- Closes the top of a 10 t bottle jack, clamps its oil shell and guides the ram. Datum: the cylinder's top end; heights upward, in mm.
- Cylinder: outside thread M56 × 1.5, from −17 to 0. The cap must not bottom on it.
- Shell gasket: flat top at 3.5, from 63 to 67.6 across.
- Ram: 41 in diameter, sliding; its top stands at 23.5 when lowered, and the cap stays below that.
- Seal on the ram: bought O-ring, 40 bore, 3 cord.
- Piston shoulder, 45.9 across, must stop on the cap at 1.5.
- Tightened to 60 N m with a spanner.
- Worst load: 108 kN upward from the piston. Also side load from a leaning vehicle.
- Rain and dirt; 50,000 a year.

The outside needs a spanner grip and the inside needs accurate bores, so the cap is cast in ductile iron with a drafted 55 mm hexagon, then turned. Thread and ram bore are cut in one chucking to keep them in line.

The roof sits 1.5 mm above the cylinder's end, so the 69 mm collar always lands on the gasket first. The same face is the piston's stop.

The skirt is 62.5 mm outside, with 10 mm of thread and a 3 mm relief. At the relief the worst load gives 108,000 / 561 mm² = 193 MPa.

The ram bore is 41.15 mm and 18 mm long. The O-ring groove, 45.9 mm in diameter and 4 mm wide, squeezes the cord by 0.55 mm. Side loads are shared by lands of 6 mm above the groove and 7 mm below it, between groove and chamfer. There is no separate wiper, to save cost, so some grit can enter the upper land.

The piston's stop sets the height of the groove. The groove is as wide across as the piston's shoulder, so the shoulder bears only on the lip below the groove. This lip is 8 mm thick, and the worst load gives 108,000 / (π × 45.9 × 8) = 94 MPa in shear, where ductile iron yields at about 145 to 185 MPa. A groove 5 mm lower would leave an unbroken 11 mm land above it for side loads, but a lip of only 3 mm, at 250 MPa.

CAD program (FreeCAD, mm):

```python
"""Cap."""

import math

import FreeCAD as App
import Part
from FreeCAD import Vector

CYLINDER_THREAD = 56
RELIEF_D = 56.5
RELIEF_W = 3
HEX_AF = 55
HEX_H = 10
COLLAR_D = 69
COLLAR_H = 6
SKIRT_D, SKIRT_L, CAP_ROOF = 62.5, 15, 18
CAP_GROOVE_D = 45.9
CAP_GROOVE_W = 4
CAP_GROOVE_Z = -8  # leaves a lip of 8 under the groove, on which the piston stops
RAM_D = 41
RUN = 0.05
CAP_H, CAP_SEAT_Z = HEX_H + COLLAR_H + SKIRT_L, -HEX_H - COLLAR_H

HEX_CORNER_R = 2.5
HEX_DRAFT = 2


def turned(*outline):
    """A solid of revolution about z through the points (diameter, z)."""
    points = [Vector(d / 2, 0, z) for d, z in outline]
    face = Part.Face(Part.makePolygon(points + points[:1]))
    return face.revolve(Vector(0, 0, 0), Vector(0, 0, 1), 360)


def hexagon_section(corner_r, z):
    """The rounded hexagon at height z; the centres of its corners are the same at every height."""
    reach = (HEX_AF - 2 * HEX_CORNER_R) / math.sqrt(3)
    corners = []
    for angle in range(0, 360, 60):
        a = math.radians(angle)
        centre = Vector(reach * math.cos(a), reach * math.sin(a), z)
        corners.append(Part.makeCircle(corner_r, centre, Vector(0, 0, 1), angle - 30, angle + 30))
    edges = []
    for corner, following in zip(corners, corners[1:] + corners[:1]):
        edges += [corner, Part.makeLine(corner.Vertexes[-1].Point, following.Vertexes[0].Point)]
    return Part.Wire(edges)


def cap_casting():
    """The drafted hexagon on its collar, as it is cast; z = 0 is the finished top face."""
    collar = turned((0, -HEX_H), (COLLAR_D + 0.2, -HEX_H), (COLLAR_D + 1, -CAP_H), (0, -CAP_H))
    top_r = HEX_CORNER_R - HEX_H * math.tan(math.radians(HEX_DRAFT))
    hexagon = Part.makeLoft([hexagon_section(HEX_CORNER_R, -HEX_H), hexagon_section(top_r, 0)], True, True)
    casting = collar.fuse(hexagon)
    # the foot of the hexagon, inside the rim of the collar
    reach = COLLAR_D / 2 - 1
    foot = [
        e for e in casting.Edges
        if e.BoundBox.ZMin > -HEX_H - 0.1 and e.BoundBox.ZMax < -HEX_H + 0.1 and e.BoundBox.XMax < reach
    ]
    return casting.makeFillet(2, foot)


CAP_GUIDE, CAP_GROOVE_TOP = RAM_D + 3 * RUN, CAP_GROOVE_Z + CAP_GROOVE_W / 2
CAP_CROWN = [(HEX_AF - 1, 0), (COLLAR_D - 4, -2), (COLLAR_D - 4, 1 - HEX_H), (COLLAR_D, -HEX_H - 1)]

cap = cap_casting().common(
    turned((CAP_GUIDE, 0), *CAP_CROWN, (COLLAR_D, CAP_SEAT_Z), (SKIRT_D, CAP_SEAT_Z), (SKIRT_D, 1 - CAP_H), (SKIRT_D - 2, -CAP_H), (CYLINDER_THREAD, -CAP_H),
           (CYLINDER_THREAD, -CAP_ROOF - RELIEF_W), (RELIEF_D, -CAP_ROOF - RELIEF_W), (RELIEF_D, -CAP_ROOF), (CAP_GUIDE + 1, -CAP_ROOF),
           (CAP_GUIDE, 1 - CAP_ROOF), (CAP_GUIDE, CAP_GROOVE_TOP - CAP_GROOVE_W), (CAP_GROOVE_D, CAP_GROOVE_TOP - CAP_GROOVE_W),
           (CAP_GROOVE_D, CAP_GROOVE_TOP), (CAP_GUIDE, CAP_GROOVE_TOP))
)

result = cap
Part.show(result)
```
